At the front of a walking-training robot, one plate joins the leaning column to two arms that carry the casters. Design that plate, 150 a year.

Datum: the point where the column's axis meets the plate's top; y to the rear.
- The column, a 50.8 mm square steel tube leaning back 21°, is welded on top.
- Two arms lie underneath. Their centre lines start at y = −2.8 and run outward, 29.7° forward of square. Each has a tenon 19.9 mm wide and 3.5 high, from 12 mm out, which bears with its top face, and M6 screws from below at 21 and 38 mm.
- The arms must not swing when a caster is knocked. A caster may carry 1,000 N. Its stem is 164 mm out, but its wheel trails by 43 mm and can swing outward, so the load may act 207 mm out.
- A gas spring's foot, a 90° cone from 8 to 12.7 mm across, must centre itself on the axis from above, and is drawn home by a countersunk M6 screw from below.
- A cover hangs from two M4 screws at x = ±12, y = 17.2.
- Liquid must drain from the tube.

Everything here meets in one thickness, so thickness comes first. The arms' grooves take 3 mm from below, and the M6 threads need well over one diameter: 12.7 mm plate leaves 9.7. On the leaning axis, the cone seat above and the screw's countersink below take 5.7 and 3.4 mm, and 4.5 mm of plain hole remains between them. In 9.5 mm plate only about 1 mm would.

S355 welds to the column. The outline is laser cut, 86 × 69 mm, and leaves about 4 mm or more round the tube for the weld. The grooves are milled 20 mm wide, so a tenon has 0.1 mm of play and takes sideways knocks directly, not through the screws' friction.

The seat is 18 mm across at the top, wider than the 12.7 mm foot, so the cone finds it while it is lowered out of sight. A 6 mm hole inside the tube's footprint drains it. Threads are cut after welding.

CAD program (CadQuery, mm):

```python
"""Foot plate. z = 0 is its underside and y = 0 the robot's rear axle; the brief's datum lies at (0, -369.2, 12.7)."""

import math
import cadquery as cq

CASTER_X = 142
WHEELBASE = 453
LEAN, NOSE_TIP = 21, (0, -394, 181)  # the column leans back about its tip
SIDES = (1, -1)


def sin(degrees):
    return math.sin(math.radians(degrees))


def cos(degrees):
    return math.cos(math.radians(degrees))


def tan(degrees):
    return math.tan(math.radians(degrees))


FOOT_Z, FOOT_T, GROOVE_W, GROOVE_DEPTH, GROOVE_FROM, GROOVE_R = 233, 12.7, 20, 3, 7.5, 4.2
FOOT_OUTLINE = [(31, -338), (31, -364), (43, -383), (40, -397), (26, -407)]
NOSE_SCREW_X, NOSE_SCREW_Y, DRAIN_Y, DRAIN_D = 12, -352, -349, 6
ARM_ROOT_Y = -372
ARM_SWEEP = math.degrees(math.atan2(WHEELBASE + ARM_ROOT_Y, CASTER_X))
TONGUE_STEP = 56
ARM_SCREWS_AT = (21, 38)
ROD_SEAT_D, SUNK_HEAD_D = 18, 13.44  # 90 degree countersinks in the foot plate: for the rod's foot, and for its screw, ISO 10642 M6
CLEAR = {3: 3.4, 4: 4.5, 5: 5.5, 6: 6.6}  # ISO 273, medium


def countersink(at, way, d):
    """A 90 degree cone, d across at a point; it runs on outward, clear of a sloping face."""
    return cq.Solid.makeCone(d, 0, d, at - way * (d / 2), way)


ARMS = [
    cq.Plane(origin=(0, ARM_ROOT_Y, 0), xDir=(cos(turn), sin(turn), 0), normal=(0, 0, 1))
    for turn in (-ARM_SWEEP, 180 + ARM_SWEEP)
]


def foot_blank():
    return (
        cq.Workplane("XY")
        .polyline([*FOOT_OUTLINE, *((-x, y) for x, y in FOOT_OUTLINE[::-1])])
        .close()
        .extrude(FOOT_T)
        .edges("|Z")
        .fillet(4)
    )


def arm_groove(arm):
    """It takes an arm's tenon, so that a knock on the caster can't swing the arm."""
    return (
        cq.Workplane(arm)
        .center((GROOVE_FROM + TONGUE_STEP) / 2, 0)
        .rect(TONGUE_STEP - GROOVE_FROM, GROOVE_W)
        .extrude(GROOVE_DEPTH)
        .edges("|Z")
        .fillet(GROOVE_R)
    )


def foot_axis(z):
    """Where the column's axis lies, at a height over the foot plate's underside."""
    return cq.Vector(0, NOSE_TIP[1] + (FOOT_Z + z - NOSE_TIP[2]) * tan(LEAN), z)


up = cq.Vector(0, sin(LEAN), cos(LEAN))
part = foot_blank()
for arm in ARMS:
    part = part.cut(arm_groove(arm))
    part = part.cut(cq.Workplane(arm).pushPoints([(u, 0) for u in ARM_SCREWS_AT]).circle(6 / 2).extrude(FOOT_T))

nose_screws = [(side * NOSE_SCREW_X, NOSE_SCREW_Y) for side in SIDES]
part = part.cut(cq.Workplane("XY").pushPoints(nose_screws).circle(4 / 2).extrude(FOOT_T))
part = part.cut(cq.Workplane("XY").center(0, DRAIN_Y).circle(DRAIN_D / 2).extrude(FOOT_T))

part = part.cut(cq.Workplane(obj=cq.Solid.makeCylinder(CLEAR[6] / 2, 2 * FOOT_T, foot_axis(0), up)))
part = part.cut(cq.Workplane(obj=countersink(foot_axis(FOOT_T), -up, ROD_SEAT_D)))
part = part.cut(cq.Workplane(obj=countersink(foot_axis(0), up, SUNK_HEAD_D)))

result = part
```
